Please design the lid for a small satellite receiver that flies on a drone. The case below it is 33 x 47 mm with 3.5 mm corners, and is tapped M2 at ±12.5, ±19.5 mm. The lid must press the circuit board down at those four corners; the board's upper face stands 0.2 mm above the case's rim.

From the centre of the board's upper face, these need access:
- two six-way JST GH sockets, 10.75 x 4.25 mm and 4.25 mm high, centred at x ±10.7 with their length along y; the plugs' latches reach 7.3 mm high and are worked by finger
- a coaxial MMCX socket at 0, -17, plugged from above
- three signal lamps at 0, -5; 0, 0 and 0, 5
- a USB-C socket in the middle of the +y edge

Electrical noise from the motors should stay out. 200 a year.

How high the lid may be follows from the plugs. At 4.8 mm it just covers the 4.25 mm sockets and leaves the latches 2.5 mm above the roof, where a finger can reach them.

It is milled from 6061-T6, which screens the board if it is grounded, then anodised. Anodising insulates, and a lid anodised all over would have no sure path to ground and couldn't be relied on to keep noise out. So the undersides of the four corners are masked, 7 mm square, and bare metal presses on the board. The board's designer is asked for ground pads there, 5.3 mm square and free of solder mask, on both faces and joined through the board. The case's designer is asked to mask the four seats under them, or the case stays ungrounded and the gap between case and lid leaks all round. The roof is 1 mm and the walls 1.5 mm. The corners stay solid for 7 mm, so they clamp the board and take the screws. Each screw head sinks into a recess 4.2 mm wide and 2 mm deep and ends flush.

The socket windows are 12.05 x 5.55 mm, 0.65 mm clear along the sides and 0.26 mm at the rounded corners. The plastic sockets don't stop noise, but the windows are only 12 mm long. The longest opening is under the long walls: the lid rests only on its corners, 0.2 mm above the case's rim, which leaves a slit of 47 - 2 x 7 = 33 mm between them. Motor noise is mostly below 100 MHz, with wavelengths of 3 m and more, so with lid and case grounded little of that gets in. At the satellite signal's 190 mm the slit is a sixth of the wavelength and lets about a third through (2 x 33 / 190), so compare the receiver's signal-to-noise figures with the motors off and running before the batch is made. The coaxial socket has a 6 mm hole and each lamp a 2 mm one. USB-C gets a notch of 9.6 x 3.6 mm in the wall, open at the rim, so the lid goes straight down over the socket.

CAD program (CadQuery, mm):

```python
"""Receiver lid."""

import cadquery as cq

M2, M2_CLEAR, M2_SINK = 2, 2.2, 4.2
LEAD_IN = 0.4
CASE_WALL = 1.5
CASE_R = 3.5
CASE_LAND = 7  # the lid's corners are masked underneath when it is anodised: bare metal grounds it on the board
CASE_SCREW_IN = 4
LID_H = 4.8
POCKET_R = 2.2
LID_SKIN = 1
RIM_BREAK = 0.3  # on the lid's lower outer edge, next to the case
RECEIVER = (33, 47, 13 - LID_H)
GH_PITCH = 1.25
GH_ENDS = 3.25
GH_BODY = 4.25
GH_OFFSET = 0.375
WINDOW_PLAY = 0.65
RECEIVER_PORTS = {"UART1": (6, -10.3, 0, 90), "UART2": (6, 10.3, 0, -90)}
USB_NOTCH = (9.6, 3.6)
MMCX_Y = -17
MMCX_WINDOW = 6
LAMP_WINDOW = 2
RECEIVER_LAMPS = [(0, -5), (0, 0), (0, 5)]
UP = (True, True, False)
SIDES = (1, -1)


def corners(x, y):
    return [(i * x, j * y) for i in SIDES for j in SIDES]


def case_screws(case):
    return corners(case[0] / 2 - CASE_SCREW_IN, case[1] / 2 - CASE_SCREW_IN)


def case_room(case, depth):
    """The pocket of a case, which leaves a land for a screw in each corner."""
    w, length, _ = case
    return (
        cq.Workplane()
        .box(w - 2 * CASE_WALL, length - 2 * CASE_LAND, depth, centered=UP)
        .union(cq.Workplane().box(w - 2 * CASE_LAND, length - 2 * CASE_WALL, depth, centered=UP))
        .edges("|Z")
        .fillet(POCKET_R)
    )


def port_place(port):
    """The middle of a socket's body."""
    return cq.Location((port[1], port[2], 0), (0, 0, 1), port[3]) * cq.Location((0, GH_OFFSET, 0))


def port_window(port):
    """The opening around a socket, through the lid."""
    row = port[0] * GH_PITCH + GH_ENDS
    window = (
        cq.Workplane()
        .box(row + 2 * WINDOW_PLAY, GH_BODY + 2 * WINDOW_PLAY, LID_H, centered=UP)
        .edges("|Z")
        .fillet(1.6)
    )
    return window.val().moved(port_place(port))


case = RECEIVER
rounds = [(RECEIVER_LAMPS, LAMP_WINDOW), ([(0, MMCX_Y)], MMCX_WINDOW)]

w, length, _ = case
lid = (
    cq.Workplane()
    .box(w, length, LID_H, centered=UP)
    .edges("|Z")
    .fillet(CASE_R)
    .faces(">Z")
    .edges()
    .chamfer(LEAD_IN)
    .faces("<Z")
    .edges()
    .chamfer(RIM_BREAK)
    .cut(case_room(case, LID_H - LID_SKIN))
)

for port in RECEIVER_PORTS.values():
    lid = lid.cut(port_window(port))

for points, d in rounds:
    lid = lid.faces(">Z").workplane(origin=(0, 0, 0)).pushPoints(points).hole(d)

width, height = USB_NOTCH
notch = cq.Workplane(origin=(0, length / 2, 0)).box(width, 3 * CASE_WALL, height, centered=UP)
lid = lid.cut(notch)

lid = (
    lid.faces(">Z")
    .workplane(origin=(0, 0, 0))
    .pushPoints(case_screws(case))
    .cboreHole(M2_CLEAR, M2_SINK, M2)
)

result = lid
```
